At the lower end of a small air-driven grinding spindle, which turns at 40,000 rpm among abrasive dust, a part must hold the bearings in and let the air out. Take the lowest bearing's under face as datum: its outer ring is 28 mm in diameter, and the housing, 56 mm outside, ends 1.5 mm above with an M48 x 1 thread, over which it has a shoulder 8 mm above the datum. Six 6 mm holes on a 38 mm circle bring the exhaust of a 12 mm² nozzle down through the housing. The spindle's collar is 21 mm in diameter from 1 mm below the datum, and a spanner must still reach its flats, which run from 4 to 12 mm below the datum. The yearly number is 120.

The cap screws onto the housing and bears on the bearing's outer ring alone. The 1.5 mm gap left above its floor, and 0.5 mm between its rim and the housing's shoulder, make sure that it clamps. The gap also forms a ring channel, so the air finds the cap's vents wherever the thread comes tight.

Six vents of 5 mm pass 118 mm², about ten times the nozzle, and barely hold the air back. They blow downward, away from the bearings.

Round the collar the hole is 21.3 mm, a gap of 0.15 mm over 4 mm of length, of which the flats open the lowest 1 mm on two sides. The other 3 mm are closed all round: no rubbing at speed, and little room for dust. The floor is 5 mm thick, which leaves 7 mm of the spindle's flats for a spanner.

Stainless 303 turns well and does not rust in moist exhaust. Thread, floor and hole lie on one axis. The outside is 55 mm, with two small blind holes for a pin spanner.

The part in build123d (millimetres):

```python
"""Nose cap. The lowest bearing's under face lies at z = -319, and z points up."""

import math
from build123d import *

Y = Vector(0, 1, 0)
Z = Vector(0, 0, 1)
ADD = Mode.ADD
CUT = Mode.SUBTRACT
WHEEL_BEARING_ZS = (-319, -311, -284, -276)
NOSE_THREAD = 48
VENT_D = 5
GAP_SEAL = 0.15
HERE = Location()


def sin(a):
    return math.sin(math.radians(a))


def cos(a):
    return math.cos(math.radians(a))


def polar(r, a, z=0):
    return Vector(r * cos(a), r * sin(a), z)


def circle_of(r, count, z, start=45):
    return [polar(r, start + 360 * k / count, z) for k in range(count)]


def along(at, way):
    """A place whose z points that way."""
    return Location(Plane(origin=at, z_dir=way))


EXHAUSTS = circle_of(19, 6, -324)


def outline(points):
    """A sketch through corners (u, v) or (u, v, radius); a negative radius is a chamfer."""
    with BuildSketch() as sketch:
        Polygon(*[p[:2] for p in points], align=None)
        for u, v, r in (p for p in points if len(p) > 2 and p[2]):
            (fillet if r > 0 else chamfer)(sketch.vertices().sort_by_distance((u, v, 0))[0], abs(r))
    return sketch.sketch


def rod(d, at, way, length, mode=ADD):
    add(Solid.make_cylinder(d / 2, length, Plane(origin=at, z_dir=way)), mode=mode)


def hole(d, at, way, depth):
    rod(d, at, way, depth, CUT)


def drilled(d, at, way, depth):
    """A blind hole with the drill's point."""
    turned([(0, 0), (d / 2, 0), (d / 2, depth), (0, depth + 0.3 * d)], along(at, way), CUT)


def turned(points, place=HERE, mode=ADD):
    """A profile (r, z) or (r, z, radius) revolved about the z of that place."""
    revolve(place * (Plane.XZ * outline(points)), Axis.Z.located(place), mode=mode)


r, floor = NOSE_THREAD / 2, WHEEL_BEARING_ZS[0]
with BuildPart() as part:
    turned([(r, floor + 7.5), (27.5, floor + 7.5), (27.5, floor - 5, -2), (10.5 + GAP_SEAL, floor - 5), (10.5 + GAP_SEAL, floor - 1), (11.5, floor - 1), (11.5, floor), (r + 0.25, floor), (r + 0.25, floor + 2), (r, floor + 2)])
    for at in EXHAUSTS:
        hole(VENT_D, at, Z, 5)
    for s in (1, -1):  # for a pin spanner
        drilled(3, (0, s * 27.5, floor - 1), Y * -s, 1.8)

result = part.part
```
